A robot's suction gripper hangs on a tube, and one of these parts sits at either end of it. It joins the tube for good to a flat face that can be unscrewed.

- Tube: aluminium 6061, 50 mm outside, 40 mm inside. Its end lies 26 mm from the flat face.
- Flat face: four M6 threads on a 100 mm circle. One of the two faces is only 120 mm wide, and nothing may overhang it.
- Screws are M6 cap screws with 10 mm heads, tightened from the tube's side.
- Load: 100 N m of bending, reversing with every carton, for 30 000 hours.
- As light as is sensible, since its mass counts against the robot's payload.
- Indoors, dusty, visible.
- 1200 a year, two for each robot.

Reversing bending and a welded joint make fatigue the issue. A tube welded straight onto a flat plate would have its weld in the corner where stress peaks. So this is a weld-neck flange, turned from 6061 to match the tube.

The flange is 118 mm across and 8 mm thick. From it rises a neck of 70 mm, to suit a larger tube than the brief's, with a 5 mm radius at its foot. The butt weld then lies 18 mm above the flange, on a plain round section. With a 50 mm bore the neck sees 100 000 / 24 900 = 4.0 MPa, before the corner's own rise. The weld, on the tube's thinner ring, sees 100 000 / 15 500 = 6.5 MPa.

The weld sets the neck's size. The bending reverses, so the weld's stress ranges over 200 000 / 15 500 = 12.9 MPa. At a carton every 10 seconds, 30 000 hours bring 11 million reversals, for which handbooks allow an aluminium butt weld on a backing a range of about 16 MPa. On the brief's 50 mm tube the range would be 200 000 / 7250 = 27.6 MPa. That is 1.7 times what the weld bears, and it might crack and drop the gripper with its carton. So the tube's designer is asked for a tube of 70 mm outside and 60 mm inside, and this part is drawn to suit; it doesn't fit the 50 mm tube. The larger tube and its two ends add some 0.3 kg to the gripper, which comes off the heaviest carton.

A 59.8 mm spigot, 8 mm long, enters the tube. It centres the tube and backs the weld's root. The neck's end is bevelled by 35 degrees, right down to the spigot, since from a square end the weld wouldn't reach through the 5 mm wall. The tube's designer is asked for the same bevel on both ends of the tube. The bore runs right through and saves weight where metal does little.

Four 6.6 mm holes take the screws. Their heads start 45 mm from the axis, 5 mm clear of the radius, which ends at 40 mm.

The part in CadQuery (millimetres):

```python
"""Stem disc. The neck's end is bevelled for the weld, right down to the spigot."""

import math
import cadquery as cq

LEAD = 0.5  # edges are broken by this
CLEAR = 6.6  # for M6
RUN = 0.1  # between spigot and tube, all round
STEM_D = 70  # keeps the weld's stress range to 12.9 MPa
STEM_WALL = 5
STEM_DISC_D = 118
STEM_DISC_T = 8
STEM_NECK = 26
STEM_TOP = 34
STEM_BORE = 50
STEM_ROOT = 5  # blends the neck into its flange, where the stem bends most
WELD_BEVEL = 35  # degrees; the tube's end needs the same
BOLT_CIRCLE = 100

disc = STEM_DISC_D / 2
neck = STEM_D / 2
tip = neck - STEM_WALL - RUN
bore = STEM_BORE / 2
drop = (neck - tip) * math.tan(math.radians(WELD_BEVEL))
sag = STEM_ROOT * (1 - math.sqrt(0.5))

# The turned flange, with its half of the weld's V at the neck's end
stem_disc = (
    cq.Workplane("XZ")
    .moveTo(bore + LEAD, 0)
    .lineTo(disc - LEAD, 0)
    .lineTo(disc, LEAD)
    .lineTo(disc, STEM_DISC_T - LEAD)
    .lineTo(disc - LEAD, STEM_DISC_T)
    .lineTo(neck + STEM_ROOT, STEM_DISC_T)
    .threePointArc((neck + sag, STEM_DISC_T + sag), (neck, STEM_DISC_T + STEM_ROOT))
    .lineTo(neck, STEM_NECK - drop)
    .lineTo(tip, STEM_NECK)
    .lineTo(tip, STEM_TOP - LEAD)
    .lineTo(tip - LEAD, STEM_TOP)
    .lineTo(bore + LEAD, STEM_TOP)
    .lineTo(bore, STEM_TOP - LEAD)
    .lineTo(bore, LEAD)
    .close()
    .revolve(360, (0, 0), (0, 1))
)

stem_bolts = (
    cq.Workplane("XY")
    .polarArray(BOLT_CIRCLE / 2, 45, 360, 4)
    .circle(CLEAR / 2)
    .extrude(STEM_DISC_T)
)

result = stem_disc.cut(stem_bolts)
```
